We need the outer cover of a window cleaning robot, 60,000 a year, in white and seen from all sides. Origin: body's middle on the glass, z away from it, mm.

- Base: rim z=29, oval of radius 69 about x=±74, with a tongue 2 high at radius 67.8; 2.9 mm screws come up through wells ending at z=43, at (±112,±41.5) and (-10,±58). It must not go on back to front.
- Air grilles, one each side, also finger grips (100 N inward): 77 to 91 wide, z=59 to 82.
- Fan motor: top z=89 at the centre.
- Battery: 29 x 55 at (-57.5,-11.5), top z=66.7; it may swell by 2.5 and must stay put.
- Lamp board: top z=68, screws (74,±9.5); infrared eye x=82, 3 mm light rod x=92.
- Tinted strip: 18 wide, x=-69 to 105.5, 0.5 thick.
- Rocker, cut-out 13.7 x 8.5, x=-84; M12 socket, x=-100.
- Sounder below x=115.
- Rope: x=±133.5, 250 N outward at z=38.

Everything draws upward from the seam at z = 29, so I mould the shell in ABS with 1.8 mm walls that lean in toward an arched crown, whose top is at z = 97. Only the grille windows face sideways, and one slide on each side forms them. The windows taper inward and so centre the grilles. Ribs at x = ±35 stand behind each grille and take the squeeze.

The strip lies in a recess 0.7 mm deep on its middle line. Rocker and socket share a sunk flat panel that follows the crown's slope, 1.5 mm thick.

Two ribs hang over the battery with 2.5 mm left for swelling, and reach down past its end. Two more ribs at x = +10 reach down to z = 33. If the shell is turned round, they land on the wells at x = -10 and hold it 10 mm open.

The rope passes through a tube in each end, under a notch. Five 1.6 mm holes let the sound out.

The part in build123d (millimetres):

```python
"""Shell."""

import functools
import math
from build123d import *

AXIS_X = 74  # wheel axes, and the centres of the body's round ends
BODY_R = 69
HEIGHT = 97
WALL = 1.8
RIB = 1.2
DRAFT = 0.75
SEAM_Z = 29
LAP_R, LAP_H = 68, 2  # half lap of the seam
PLAY, LONG_PLAY = 0.1, 0.2  # between small mouldings, and between long ones
CROWN_R = 237
CROWN_HALF = 35.3
CROWN_SAG = (2.7, 6, 88)  # fall from the middle line to the crease: amidships, further out, and at which x
BANDS = [(68.5, 41.3), (67.3, 43.2)]
SKIN = [
    (0, 0, (64.2, 51.3), (53.4, 57.2), (39, 88), CROWN_HALF),
    (20, 0, (64.2, 51.3), (53.1, 57.3), (39.3, 86.4), CROWN_HALF),
    (37, 0, (64.2, 51.3), (52.8, 57.5), (40.3, 82.6), CROWN_HALF),
    (47, 0, (64.2, 51.3), (54.2, 57.2), (41.4, 79.8), CROWN_HALF),
    (58, 0, (64.2, 51.3), (57.6, 56.1), (43.1, 76.4), CROWN_HALF),
    (AXIS_X, 0, (64.2, 51.2), (59.6, 55), (45.6, 71.3), CROWN_HALF),
    (AXIS_X, 15, (64.3, 50.8), (60.7, 54), (48.2, 67.2), 36.5),
    (AXIS_X, 30, (64.5, 50.2), (61.8, 52.9), (52.4, 63.3), 40.4),
    (AXIS_X, 45, (64.7, 49.5), (62.7, 52), (56.3, 60.5), 45),
    (AXIS_X, 60, (64.8, 49), (63.3, 51.3), (58.2, 59), 48.3),
    (AXIS_X, 75, (64.8, 48.8), (63.7, 50.8), (58.8, 58.4), 49.8),
    (AXIS_X, 90, (64.8, 48.8), (63.8, 50.6), (58.9, 58.3), 50.2),
]
ROPE_X, ROPE_D, NOTCH_R = 133.5, 6.5, 6
NOTCH_TOP_Z = 38
STRIP_FROM = -69
STRIP_TO = 105.5
STRIP_W = 18
STRIP_CORNER = 0.8
STRIP_SINK = 0.7
LAMP_X, LAMP_D = 92, 3
EYE_X, EYE_D = 82, 6  # infrared eye under the strip
SOUND_X, SOUND_PITCH, SOUND_D = 115, 3.1, 1.6
PANEL_X, PANEL_L, PANEL_SINK, PANEL_T = -92.5, 37, 1.8, 1.5
PANEL_TILT = math.degrees(math.asin(PANEL_X / CROWN_R))
ROCKER_AT, SOCKET_AT = 8.3, -9
ROCKER_CUT = (13.7, 8.5)  # cut-out of a 15 x 10.5 rocker switch
SOCKET_NECK = 12
SOCKET_FLATS = 11
FLANK = (52.5, 58.7, 25)  # y, z and lean of the flank's plane
GRILLE_BACK = (45.2, 60.5, 37)  # the same for the slotted wall
GRILLE_RIM = (38.5, 45.5, 58.7, 76.3, 82.3, 4)
GRILLE_FLOOR = (34, 40, 60.9, 70.8, 74.9, 2.5)
GRILLE_WALL = 1.5
FRAME_X, FRAME = 35, [(60, 54), (42, 54), (26.5, 75), (25, HEIGHT), (60, HEIGHT)]  # ribs behind each grille, which is also a grip: place and (y, z) outline
BIG = (2.9, 9.5, 5.5, 2.4, 2.3, 6, 3.2)
SMALL = (2.2, 6.5, 4.2, 1.8, 1.75, 4.6, 2.4)
KEY_X, KEY_Y = 10, 54  # the middle screws stand at -KEY_X and two ribs of the shell at +KEY_X: turned half round, it stands 10 off on the screws' wells
SHELL_SCREWS = [(x, s * y) for x, y in ((112, 41.5), (-KEY_X, 58), (-112, 41.5)) for s in (1, -1)]
SHELL_BOSS_Z = 43
COVER_TOP_Z = 44.2
BATTERY = (29, 55, 21.5)
BATTERY_AT = (-57.5, -11.5)
CRADLE_PLAY = 0.6
SWELL = 2.5
TAPE_T = 1
BATTERY_TOP_Z = COVER_TOP_Z + TAPE_T + BATTERY[2]
KEEPER_X, KEEPER_Y, KEEPER_Z = 6.5, -5, 59  # two ribs of the shell, each side of the pack's middle, reach over it and down past its end
BOARD_T = 1.6
LAMP_Z = 66.4
LAMP_HOLES = [(74, 9.5), (74, -9.5)]
GUIDE_Z = 72.5
LAMP_TOP = LAMP_Z + BOARD_T
CUT = Mode.SUBTRACT
KEEP = Mode.INTERSECT
FAR = 120  # beyond any face


def polar(r, angle):
    return r * math.cos(math.radians(angle)), r * math.sin(math.radians(angle))


def both_ends(places):
    """The places of the front half, and the same turned half round the fan."""
    return [(s * x, s * y) for s in (1, -1) for x, y in places]


def slab(sketch, start, end, draft=DRAFT, mode=Mode.ADD):
    """Extrudes a sketch from one level to another; it narrows on the way by the draft."""
    solids = [Solid.extrude_taper(f, (0, 0, abs(end - start)), draft) if draft else Solid.extrude(f, (0, 0, abs(end - start))) for f in sketch.faces()]
    return add([Pos(0, 0, start) * (s if end > start else s.mirror(Plane.XY)) for s in solids], mode=mode)


def posts(places, d, tip, root, draft=DRAFT, mode=Mode.ADD):
    """Bosses, or the cores of holes: d across at the tip, wider by the draft toward the root."""
    long = abs(root - tip)
    planes = [Plane((x, y, tip), x_dir=(1, 0, 0), z_dir=(0, 0, root - tip)) for x, y in places]
    wide = d / 2 + long * math.tan(math.radians(draft))
    return add([Solid.make_cone(d / 2, wide, long, p) if draft else Solid.make_cylinder(d / 2, long, p) for p in planes], mode=mode)


def pilots(places, screw, mouth, bottom):
    """Pilot holes for thread-forming screws, with a lead-in; the draft leaves them at size in the middle of the screw's grip."""
    way, draft = math.copysign(1, mouth - bottom), 0.55
    posts(places, screw[4] - 2 * (abs(mouth - bottom) - screw[0]) * math.tan(math.radians(draft)), bottom, mouth, draft, CUT)
    posts(places, screw[4], mouth - 0.4 * way, mouth, 40, CUT)


def around(solid, count, start=0, mode=Mode.ADD):
    return add([Rot(0, 0, start + 360 * k / count) * solid for k in range(count)], mode=mode)


def ribs(lines, root, tip, thick=RIB, mode=Mode.ADD):
    """Straight ribs between pairs of points, of that thickness at the tip."""
    for a, b in lines:
        with BuildSketch() as plan:
            with Locations(Location(((a[0] + b[0]) / 2, (a[1] + b[1]) / 2), math.degrees(math.atan2(b[1] - a[1], b[0] - a[0])))):
                Rectangle(math.dist(a, b), thick + 2 * abs(tip - root) * math.tan(math.radians(0.6)))
        slab(plan.sketch, root, tip, 0.6, mode)


def oval_plan(r):
    with BuildSketch() as plan:
        SlotCenterToCenter(2 * AXIS_X, 2 * r)
    return plan.sketch


def notch_plan(r):
    with BuildSketch() as plan:
        with Locations(*both_ends([(ROPE_X + 10, 0)])):
            SlotCenterToCenter(20, 2 * r)
    return plan.sketch


def tongue_plan(square_x, round_x, width, corner):
    """A tongue along x with one square and one round end."""
    with BuildSketch() as plan:
        with Locations((square_x, 0)):
            SlotOverall(2 * abs(round_x - square_x), width)
        with Locations((round_x, 0)):
            Rectangle(2 * abs(round_x - square_x), 2 * width, mode=KEEP)
        fillet(plan.vertices().filter_by_position(Axis.X, square_x - 0.1, square_x + 0.1), corner)
    return plan.sketch


def double_d(d, flats):
    with BuildSketch() as plan:
        Circle(d / 2)
        Rectangle(2 * d, flats, mode=KEEP)
    return plan.sketch


def crown_z(x, y, inset=0.0):
    amidships, further, at = CROWN_SAG
    return HEIGHT - CROWN_R + math.sqrt((CROWN_R - inset) ** 2 - x * x) - (y / CROWN_HALF) ** 2 * (amidships + (further - amidships) * (x / at) ** 2)


def station(row, r, z=0.0):
    across, along = polar(r, row[1])
    return Vector(row[0] + along, across, z)


def belt(quarter):
    """Four splines (side, nose, side, tail) through the points of one quarter, mirrored both ways."""
    run = [row[0] + BODY_R * math.radians(row[1]) for row in SKIN]
    k = [row[0] for row in SKIN].index(AXIS_X)
    way = (quarter[k + 1] - quarter[k - 1]) / (run[k + 1] - run[k - 1])
    flip = lambda p, sx, sy: Vector(sx * p.X, sy * p.Y, p.Z)
    edges = []
    for s in (1, -1):
        side = [flip(p, -s, s) for p in quarter[k:0:-1]] + [flip(p, s, s) for p in quarter[:k + 1]]
        nose = [flip(p, s, s) for p in quarter[k:]] + [flip(p, s, -s) for p in quarter[-2:k - 1:-1]]
        edges.append(Edge.make_spline(side, [-flip(way, -s, s), flip(way, s, s)], parameters=[-t for t in run[k:0:-1]] + run[:k + 1], scale=False))
        edges.append(Edge.make_spline(nose, [flip(way, s, s), -flip(way, s, -s)], parameters=run[k:] + [2 * run[-1] - t for t in run[-2:k - 1:-1]], scale=False))
    return edges


def oval(r, z):
    edges = []
    for s in (1, -1):
        edges.append(Edge.make_line((-s * AXIS_X, s * r, z), (s * AXIS_X, s * r, z)))
        edges.append(Edge.make_three_point_arc((s * AXIS_X, s * r, z), (s * (AXIS_X + r), 0, z), (s * AXIS_X, -s * r, z)))
    return edges


@functools.cache
def skin(inset=0.0, foot=SEAM_Z):
    """The shell's outer body, or the body that lies inset inside it: ruled bands from line to line, closed by the crown."""
    lines = [oval(BODY_R - inset, foot)] + [oval(r - inset, z - 0.4 * inset) for r, z in BANDS]
    lines += [belt([station(row, row[k][0] - 0.7 * inset, row[k][1] - 0.8 * inset) for row in SKIN]) for k in (2, 3, 4)]
    crease = belt([station(row, row[5] - 0.4 * inset) for row in SKIN])
    sheet = Face.make_surface_from_array_of_points([[(x, y, crown_z(x, y, inset)) for x in range(-130, 131, 10)] for y in range(-40, 41, 10)], tol=0.002, min_deg=3, max_deg=6)
    crown = (sheet & Solid.extrude(Face(Wire(crease)), (0, 0, FAR))).faces()[0]
    rim = [min(crown.edges(), key=lambda e: (e @ 0.5 - plan @ 0.5).length) for plan in crease]
    lines.append([e if (e % 0.5).dot(plan % 0.5) > 0 else e.reversed() for e, plan in zip(rim, crease)])
    bands = [Face.make_surface_from_curves(a, b) for low, high in zip(lines, lines[1:]) for a, b in zip(low, high)]
    return Solid(Shell([Face(Wire(lines[0])), *bands, crown]))


PANEL = Pos(PANEL_X, 0, crown_z(PANEL_X, 0)) * Rot(0, PANEL_TILT, 0) * Pos(0, 0, -PANEL_SINK)


def panel_pocket(grow, lower):
    """What lies above the switch panel, with its outline grown and its floor lowered."""
    with BuildPart() as pocket:
        slab(tongue_plan(PANEL_X + PANEL_L / 2 + grow, PANEL_X - PANEL_L / 2 - grow, STRIP_W + 2 * grow + 1, 2 + grow), 90, 55, 2)
        split(bisect_by=Plane(PANEL).offset(-lower), keep=Keep.TOP)
    return pocket.part


def strip_layer(grow, thick):
    """A layer of the strip's outline that lies on the floor of its recess."""
    with BuildPart() as layer:
        with BuildSketch(Plane.XZ):
            with Locations((0, HEIGHT - CROWN_R)):
                Circle(CROWN_R - STRIP_SINK + thick)
                Circle(CROWN_R - STRIP_SINK, mode=CUT)
        extrude(amount=STRIP_W, both=True)
        slab(tongue_plan(STRIP_FROM - grow, STRIP_TO + grow, STRIP_W + 2 * grow, STRIP_CORNER + grow), 0, FAR, 0, KEEP)
    return layer.part


def grille_line(plane, shift, outline, sides=0.0, below=0.0, above=0.0):
    """A grille outline, drawn in at its sides, bottom and top, on a leaning plane that is shifted along y."""
    y, z, lean = plane
    foot, corner, bottom_z, corner_z, top_z, radius = outline
    up = lambda level: (level - z) / math.cos(math.radians(lean))
    out, rise = polar(1, lean)
    with BuildSketch(Plane((0, y + shift, z), x_dir=(-1, 0, 0), z_dir=(0, out, rise))) as line:
        with BuildLine():
            low, high = (foot - sides, up(bottom_z + below)), (corner - sides, up(corner_z - above))
            Polyline((-high[0], high[1]), (-low[0], low[1]), low, high)
            ThreePointArc(high, (0, up(top_z - above)), (-high[0], high[1]))
        make_face()
        fillet(line.vertices(), radius)
    return line.sketch.faces()[0].outer_wire()


def window_lines(play=0.0):
    """The grille's window, outside and inside the wall; its taper centres the grille."""
    return [grille_line(FLANK, 3, GRILLE_RIM, play - 0.25, play - 0.5, play - 0.75), grille_line(FLANK, -3.5, GRILLE_RIM, play + 0.1, play + 0.55, play + 0.9)]


def grille_body(play, shrink):
    """From the window to the back of the grille's dish: the grille's outer body, or the room for it."""
    depth = GRILLE_WALL / math.cos(math.radians(GRILLE_BACK[2]))
    return Solid.make_loft([*window_lines(shrink), grille_line(GRILLE_BACK, -depth - play, GRILLE_FLOOR, -GRILLE_WALL - play, -1.3 - play, -0.9 - play)], True)


def cross_ribs(outline, places):
    """Ribs that hang from the shell's roof at those x, with that outline of (y, z) corners."""
    with BuildPart() as hung:
        with BuildSketch(Plane.YZ):
            Polygon(*outline, align=None)
        extrude(amount=FAR, both=True)
        with BuildPart(mode=KEEP):
            ribs([((x, -BODY_R), (x, BODY_R)) for x in places], HEIGHT, min(z for _, z in outline), 0.9)
    return hung.part


rope, window = both_ends([(ROPE_X, 0)]), grille_body(LONG_PLAY, 0)
frames = cross_ribs(FRAME, (FRAME_X, -FRAME_X))
end, over = BATTERY_AT[1] - BATTERY[1] / 2 - CRADLE_PLAY, BATTERY_TOP_Z + SWELL
keepers = cross_ribs([(-BODY_R, KEEPER_Z), (end - 1.5, KEEPER_Z), (end - 0.1, KEEPER_Z + 2), (end, over), (KEEPER_Y, over), (KEEPER_Y + 8, HEIGHT), (-BODY_R, HEIGHT)],
                     (BATTERY_AT[0] + KEEPER_X, BATTERY_AT[0] - KEEPER_X))
with BuildPart() as room:
    add(skin(WALL, SEAM_Z - 1))
    slab(oval_plan(LAP_R), SEAM_Z - 0.5, SEAM_Z + LAP_H + PLAY, 0)
    # walls round the rope notches, and the rope tubes
    slab(notch_plan(NOTCH_R + WALL + 1), 75, NOTCH_TOP_Z - WALL, 1.5, CUT)
    posts(rope, ROPE_D + 2 * WALL, SEAM_Z + LAP_H, NOTCH_TOP_Z, mode=CUT)
    add(panel_pocket(WALL, PANEL_T), mode=CUT)
    around(frames, 2, mode=CUT)
    add(keepers, mode=CUT)
    # bosses for the case screws, the lamp board and the light guide
    posts(SHELL_SCREWS, BIG[5], SHELL_BOSS_Z, 70, mode=CUT)
    posts(LAMP_HOLES, SMALL[5], LAMP_TOP, HEIGHT, mode=CUT)
    posts([(LAMP_X, 0)], LAMP_D + 3, GUIDE_Z, HEIGHT, mode=CUT)
    # ribs that stiffen the rim against knocks on the frame
    stiff = both_ends([(22, BODY_R), (-22, BODY_R)])
    ribs([((x, y), (x, y - math.copysign(7, y))) for x, y in stiff], 60, SEAM_Z + 2 * LAP_H, 1, CUT)
    ribs([((KEY_X, s * BODY_R), (KEY_X, s * KEY_Y)) for s in (1, -1)], 60, SEAM_Z + 2 * LAP_H, 1, CUT)
with BuildPart() as shell:
    add(skin())
    add(room.part, mode=CUT)
    slab(notch_plan(NOTCH_R + 1), 75, NOTCH_TOP_Z, 1.5, CUT)
    posts(rope, ROPE_D, NOTCH_TOP_Z + 1, SEAM_Z, mode=CUT)
    around(window, 2, mode=CUT)
    add(strip_layer(LONG_PLAY, 2), mode=CUT)
    add(panel_pocket(0, 0), mode=CUT)
    with BuildSketch(Plane(PANEL)):
        with Locations((ROCKER_AT, 0)):
            Rectangle(*ROCKER_CUT)
        with Locations((SOCKET_AT, 0)):
            add(double_d(SOCKET_NECK + 0.2, SOCKET_FLATS + 0.2))
    extrude(amount=2 * PANEL_T, both=True, mode=CUT)
    posts([(SOUND_X, 0)] + [(SOUND_X + x, y) for x, y in (polar(SOUND_PITCH, 90 * k) for k in range(4))], SOUND_D, 55, HEIGHT, 0, CUT)
    posts([(LAMP_X, 0)], LAMP_D + PLAY, GUIDE_Z, HEIGHT, 0, CUT)
    posts([(EYE_X, 0)], EYE_D, GUIDE_Z, HEIGHT, 0, CUT)
    for x, y in SHELL_SCREWS:
        pilots([(x, y)], BIG, SHELL_BOSS_Z, SHELL_BOSS_Z + (14 if abs(x) > AXIS_X else 9))
    pilots(LAMP_HOLES, SMALL, LAMP_TOP, crown_z(*LAMP_HOLES[0]) - 3)

result = shell.part
```
